A free-running track wheel turns on two 608 ball bearings on a fixed 8 mm axle. Their outer rings seat against shoulders in the wheel that are 16 mm apart, and the wheel's bore between them is 18 mm. When the axle is tightened, the inner rings are clamped from outside with up to 2 kN. Something must carry that force from one inner ring to the other without loading the balls or touching the turning wheel. The inner rings measure about 12 mm outside. The piece has to slide on the axle by hand. We use 80 a year, indoors.

A plain tube does this. I turn it from 6061-T6 bar, part it off and face it to length.

Length is the size that matters. It is 16 mm, equal to the distance between the wheel's shoulders. A shorter tube would let the clamp draw the inner rings together and press the balls sideways.

The 8.1 mm bore slides on the axle. The outside is 11 mm, so the tube meets only the inner rings and stands 3.5 mm clear of the wheel's bore.

With 0.3 mm chamfers on the outer edges, the end face still has 33 mm². At 2 kN that gives 60 MPa, well within what 6061-T6 bears.

The part in CadQuery (millimetres):

```python
"""Bearing sleeve."""

import cadquery as cq

BUSH_EDGE = 0.3
SEATS = {"608": (8, 22, 7), "626": (6, 19, 6), "6802": (15, 24, 5), "F685": (5, 11, 5)}  # bore, outside, width
IDLER_HUB_W = 30
SPACER_D, SPACER_BORE = 11, 8.1
SLEEVE_L = IDLER_HUB_W - 2 * SEATS["608"][2]
outside = SPACER_D
bore = SPACER_BORE
length = SLEEVE_L

result = (
    cq.Workplane("XY")
    .circle(outside / 2)
    .extrude(length)
    .edges("%CIRCLE")
    .chamfer(BUSH_EDGE)
    .faces(">Z")
    .workplane()
    .hole(bore)
)
```
